Four uprights carry the upper frame of a floor-standing shaking machine; we need 1,200 a year. Each stands on a 12 mm steel base plate and ends under a horizontal square tube, 40 mm wide, whose lower face is 292 mm above the plate. An M16 levelling stud comes up through the plate on the upright's axis and projects 25 mm. About 90 kg rests on the four together, and up to 85 N of sideways force alternates at 23 Hz, so sway matters more than strength.

The stud on the axis rules out solid bar, and sway asks for a stiff section. I take 40 × 40 × 4 mm square tube in S235. Its 32 mm bore swallows the M16 stud, and its width matches the tube above, so the faces line up for welding.

With I of about 120,000 mm⁴ and both ends held, one post gives 12 × 210,000 × 120,000 / 292³ ≈ 12,000 N/mm. Four of them move less than 0.01 mm under 85 N. The joints will give more than the posts do.

The piece is a plain 292 mm length with two square saw cuts. It has no holes or end plates: the wall is thick enough to weld straight onto plate and tube. The plate takes a fillet all round. At the tube a fillet fits only where the tube's underside runs on past the post; the flush faces have no corner for one and take groove welds.

The model, in CadQuery:

```python
"""Post."""

import cadquery as cq

DECK_Z = 444
BASE_Z = 88
FRAME_T = 12
TUBE, TUBE_WALL, TUBE_R = 40, 4, 6
POST_Z = BASE_Z + FRAME_T
POST_L = DECK_Z - FRAME_T - TUBE - POST_Z


def tube():
    inner = TUBE - 2 * TUBE_WALL
    outside = cq.Workplane("XY").rect(TUBE, TUBE).extrude(POST_L).edges("|Z").fillet(TUBE_R)
    inside = cq.Workplane("XY").rect(inner, inner).extrude(POST_L).edges("|Z").fillet(TUBE_R - TUBE_WALL)
    return outside.cut(inside)


result = tube()
```
